Needed: 6,000 end-stop cushions a year, four for each robot arm. Each lies between an iron lug behind it and a second lug that strikes it when a joint overruns its travel. Measure from the axis of its fixing screw and from the floor of its bed.

- Bed: 72 × 36 mm, from 11 mm behind the screw to 61 mm ahead of it, and 2 to 3 mm deep.
- Screw: 10 mm shoulder, with the underside of its 16 mm head 9 mm above the floor.
- Backing face: 17 mm to one side of the centre line, 36 mm high.
- Striking lug: meets the cushion 17 mm to the other side. It covers about 19 to 57 mm ahead of the screw, and starts 9 to 14 mm above the floor.
- Blow: about 12 J, from an overrun at jogging speed.
- The screw must take none of the blow.
- Oil, coolant and grease are present.

Oil and grease call for NBR, and 6,000 a year pay for a compression mould.

The working part is a solid block, 44 mm long, 34 wide and 36 high. It fills the space between the two lugs, so the blow passes straight from iron through rubber to iron. If it gives 10 mm, 12 J means a mean force of 1.2 kN, or 1 to 1.5 MPa over the struck face.

The block starts 16 mm ahead of the screw. Only a low foot, 10 mm high, reaches back to it, and the lug passes beside the head. The foot is 1 mm higher than the space under the head, so the screw squeezes it and holds it without crushing it. The bed stops the block from turning.

Walls and hole have draft, and the mould parts at the foot. Rounded upper edges, 3 mm on the block, keep the rubber from tearing there.

The model, in CadQuery:

```python
"""Damper. A solid block with a foot for its screw, which is on z."""

import math
import cadquery as cq

DRAFT = 1  # degrees, on the outer walls; the hole has twice that


def slab(u0, u1, width, r, height, edge):
    """An extrusion that narrows by the draft; edge rounds the rim of its end face."""
    outline = cq.Sketch().rect(u1 - u0, width).vertices().fillet(r)
    return (
        cq.Workplane("XY", origin=((u0 + u1) / 2, 0, 0))
        .placeSketch(outline)
        .extrude(height, taper=DRAFT)
        .faces(">Z")
        .edges()
        .fillet(edge)
    )


DAMPER_BLOCK, DAMPER_HALF, DAMPER_H = (16, 60), 17, 36  # the block lies this far from its screw, which the lugs pass by
DAMPER_TOE = 10
DAMPER_FLOOR = 10

block = slab(*DAMPER_BLOCK, 2 * DAMPER_HALF, 5, DAMPER_H, 3)
foot = slab(-DAMPER_TOE, DAMPER_BLOCK[0] + 12, 2 * (DAMPER_HALF - 0.5), 6, DAMPER_FLOOR, 1)
hole = (
    cq.Workplane("XY")
    .circle(10 / 2 + DAMPER_FLOOR * math.tan(math.radians(2 * DRAFT)))
    .extrude(DAMPER_FLOOR, taper=2 * DRAFT)
)

result = block.union(foot).cut(hole)
```
